Inside a toy drone a lithium pouch cell lies flat between a plastic floor and a circuit board. It needs a cushion on each broad face: it must not rattle, it must survive drops, and no hard edge may press on the foil.

The pouch is 20 × 20 mm and 7 mm thick, with a small protection board beyond one end that needs no cushion. The gap to the floor is 1.1 mm, and so is the gap to the board, whose underside is flat there. With age the pouch may swell by a tenth of its thickness.

The cushion should stay on the cell while it is being handled. Two go into each toy, so 400,000 a year.

Soft foam fills the gap and still gives way as the pouch swells. A self-adhesive film holds it to the cell during assembly.

The pad covers the whole 20 × 20 mm face, so the load is spread and no pad edge lies across the foil. Its corners are rounded to 1 mm.

The thickness comes from both ends of the cell's life. At 1.5 mm free, the pad is squeezed by 27 % in the 1.1 mm gap, enough to hold a new cell still. A tenth of swelling is 0.7 mm, shared by two pads, which leaves each 0.75 mm, half its free thickness. A flat outline like this is cut from adhesive-backed strip with a steel-rule die, in one stroke.

The part in CadQuery (millimetres):

```python
"""Cell pad. Self-adhesive foam, one over each whole face of the pouch; the two take up a tenth of swelling at half their free thickness"""

import cadquery as cq

CELL = (20, 22, 7)
PAD_W = CELL[0]
PAD_T = 1.5
PAD_ROUND = 1

pad = (
    cq.Workplane("XY")
    .rect(PAD_W, PAD_W)
    .extrude(PAD_T)
    .edges("|Z")
    .fillet(PAD_ROUND)
)

result = pad
```
